A toy robot has a lit window across its chest, and 60,000 are needed a year. It fills a recess 4.6 mm deep (3 to 3.5 mm along its lower edge, where the face falls back) in the chest's curved face, about 110 mm wide and 42.5 mm high at the ends but only 31 mm high in the middle; the recess has two 3.3 mm holes, 47.5 mm either side of the mid-plane and 241 mm above the floor, in bosses that end 5.5 mm behind the recess's floor, and a 5 mm lamp on the mid-plane at 246 mm, whose tip stands 2.2 mm out of the recess's floor. Decorative fins 1.2 mm high stand on that floor and should show through, and children will press on the window with their thumbs.

The lamp and the fins must show, so I mould the window in clear blue ABS, which also bonds to the chest with solvent. It is a shallow tray, open to the back. Its front follows the chest's curve and stands 0.8 mm proud of it in the middle, but 2 to 2.5 mm along the lower edge, where the chest's face falls back. The front wall is 1.6 mm thick and so clears the fins by 2.6 mm and the lamp by 1.6 mm.

The rim, about 1.7 mm thick, reaches to 0.1 mm from the recess's floor. A thumb's push therefore goes into the chest all round and not into the pegs. The sides have 1.2° of draft toward the front, along the pull.

Two 3 mm pegs enter the 3.3 mm holes, which leaves room for solvent. They reach 5.3 mm behind the recess's floor, just short of the bosses' ends. Inside the tray they thicken toward the front wall, so they release from the core and are strongest at the root.

The model, in CadQuery:

```python
"""Chest window."""

import math
import cadquery as cq

DRAFT = 1.5  # outer walls, degrees
SEAM = 0.1  # between pieces that lie on each other
PEG_D = 3
WINDOW = [(0, 227), (22, 225.3, 90), (52.5, 215.8, 3), (55.3, 238, 60), (52.5, 259.3, 3), (22, 258.2, 90), (0, 258)]
WINDOW_DEPTH = 4.6
WINDOW_PEG = (47.5, 241)
Z = cq.Vector(0, 0, 1)


def tan(degrees):
    return math.tan(math.radians(degrees))


def both(half):
    """The corners of a symmetric outline from those of its +x half, listed upward."""
    return [*half, *((-c[0], *c[1:]) for c in reversed(half) if c[0])]


def outline(corners, level, inset=0.0):
    """A wire with rounded corners, set in all round by inset, at a level before the XZ plane."""
    points = [cq.Vector(c[0], c[1], 0) for c in corners]
    wire = cq.Workplane("XZ", origin=(0, -level, 0))
    for k, (corner, point) in enumerate(zip(corners, points)):
        come = (point - points[k - 1]).normalized()
        go = (points[(k + 1) % len(points)] - point).normalized()
        here = point + Z.cross(come + go) * (inset / (1 + come.dot(go)))
        bend = math.atan2(come.cross(go).z, come.dot(go))
        r = max(corner[2] - inset * math.copysign(1, bend), 0.3) if corner[2:] else 0
        reach, sag = r * math.tan(abs(bend) / 2), r / math.cos(bend / 2) - r
        start = here - come * reach
        wire = wire.lineTo(start.x, start.y) if k else wire.moveTo(start.x, start.y)
        if r:
            middle, end = here + (go - come).normalized() * sag, here + go * reach
            wire = wire.threePointArc((middle.x, middle.y), (end.x, end.y))
    return wire.close().val()


def slab(corners, start, end, draft, inset=0.0):
    """An outline extruded from one level to another; it narrows by the draft."""
    wires = [outline(corners, start, inset), outline(corners, end, inset + abs(end - start) * tan(draft))]
    return cq.Workplane(obj=cq.Solid.makeLoft(wires, True))


def faired(rows, steps=240):
    """Close rows on smooth curves that pass through the given ones and never overshoot them."""
    spans = [math.hypot(b[0] - a[0], max(abs(v - u) for u, v in zip(a[1:3], b[1:3]))) for a, b in zip(rows, rows[1:])]
    rates = [[(v - u) / h for u, v in zip(a, b)] for a, b, h in zip(rows, rows[1:], spans)]
    slopes = [rates[0], *([2 * p * q / (p + q) if p * q > 0 else 0 for p, q in zip(a, b)] for a, b in zip(rates, rates[1:])), rates[-1]]
    marks, out = [sum(spans[:k]) for k in range(len(rows))], []
    for i in range(steps + 1):
        s = marks[-1] * i / steps
        k = min(sum(mark <= s for mark in marks), len(spans)) - 1
        t, h = (s - marks[k]) / spans[k], spans[k]
        out.append([(1 + 2 * t) * (1 - t) ** 2 * a + t * (1 - t) ** 2 * h * p + t * t * (3 - 2 * t) * b + t * t * (t - 1) * h * q
                    for a, b, p, q in zip(rows[k], rows[k + 1], slopes[k], slopes[k + 1])])
    return out


def section(z, width, depth, lean, full=0.64, kink=0.2):
    """One section of the chest's front half. Fullness 0.55 is an ellipse and 0.9 nearly square."""
    edge = full * depth * tan(kink)
    left = [(-width, 0), (edge - width, -full * depth), (-full * width, -depth), (0, -depth)]
    right = [(-x, y) for x, y in reversed(left)]
    curves = [cq.Edge.makeBezier([cq.Vector(x, y, z - lean * y) for x, y in c]) for c in (left, right)]
    return cq.Wire.assembleEdges([*curves, cq.Edge.makeLine(cq.Vector(width, 0, z), cq.Vector(-width, 0, z))])


def chest_face(depth):
    """A plain body behind (depth > 0) or before the chest's face, which the window follows."""
    fine = faired([(208, 62, 49.2, tan(DRAFT)), (236, 62.5, 50.5, 0), (264, 62.4, 49.8, -tan(DRAFT))])
    sections = []
    for i in range(0, len(fine), 60):
        k = min(i, len(fine) - 2)
        a, b = fine[k], fine[k + 1]
        row = list(fine[i])
        for n in (1, 2):
            row[n] -= depth * math.hypot(1, (b[n] - a[n]) / (b[0] - a[0]))
        sections.append(section(*row))
    return cq.Workplane(obj=cq.Solid.makeLoft(sections))


def window_patch(inset, outer, inner, draft, start=18):
    """What lies inside the window's outline between two depths behind the chest's face."""
    patch = slab(both(WINDOW), start, 60, draft, inset + (start - 33) * tan(draft))
    return patch.intersect(chest_face(outer)).cut(chest_face(inner))


def surface_y(body, x, z):
    """Where a line from the front meets a body."""
    line = cq.Edge.makeLine(cq.Vector(x, -80, z), cq.Vector(x, -5, z))
    return min(v.Y for v in line.intersect(body.val()).Vertices())


x, z = WINDOW_PEG
peg_y = surface_y(chest_face(WINDOW_DEPTH), x, z) + 2.5
pegs = [cq.Vector(s * x, peg_y, z) for s in (1, -1)]


def posts(length, draft=1.2):
    """Round posts toward the front, which widen by the draft."""
    return cq.Workplane().newObject([
        cq.Solid.makeCone(PEG_D / 2, PEG_D / 2 + length * tan(draft), length, at, cq.Vector(0, -1, 0)) for at in pegs
    ])


room = slab(both(WINDOW), 18, 60, 1.2, 1.8).intersect(chest_face(0.8)).cut(posts(15))
pins = cq.Workplane("XZ", origin=(0, peg_y, z)).pushPoints([(x, 0), (-x, 0)]).circle(PEG_D / 2).extrude(-2.8)

result = (
    window_patch(0.45, -0.8, WINDOW_DEPTH - SEAM, 1.2, 22.5)
    .cut(room)
    .union(posts(4))
    .union(pins)
)
```
